Keep a helical pinion from walking off its gearbox shaft. The shaft is 25 mm in diameter, ends 1 mm inside the pinion's end face, and has an M8 thread in its centre for a button-head screw with a 14 mm head. The pinion's keyway reaches 15.8 mm from the axis, and its tooth roots start at 22 mm. At peak torque the teeth push the pinion along the shaft with 2 kN, in either direction as the drive reverses. A steel wall stands 15.5 mm from the pinion's end face, and the screw's head takes 4.4 mm of that. Oil and wood dust reach this spot. There are three drives on a machine, so 90 pieces a year.

The 1 mm step lets a plain disc bear on the pinion and not on the shaft, so the screw clamps the pinion against its shoulder. I cut the disc by laser from 5 mm S235 and have it zinc-plated.

At 32 mm diameter it covers the keyway but for the tips of its corners, so the key can't creep out, and it stays 6 mm inside the tooth roots. The centre hole is 9 mm for the M8 screw.

Between the screw's head and the 25 mm bore the disc bends. Across a diameter the moment is 2,000 / π × 5.5 = 3,500 N·mm, on (32 − 9) × 5² / 6 = 96 mm³, or 37 MPa. The disc would yield at about 13 kN, so the screw is tightened well below that. With the screw's head the stack is 9.4 mm high, 6 mm short of the wall.

CAD program (FreeCAD, mm):

```python
"""Pinion washer."""

import FreeCAD as App
import Part
from FreeCAD import Vector

CLEAR = {3: 3.4, 4: 4.5, 5: 5.5, 6: 6.6, 8: 9, 10: 11, 12: 13.5, 16: 17.5}  # ISO 273
PINION_WASHER = (32, 5)

across, thick = PINION_WASHER
disc = Part.makeCylinder(across / 2, thick)
disc = disc.cut(Part.makeCylinder(CLEAR[8] / 2, thick))

result = disc
Part.show(result)
```
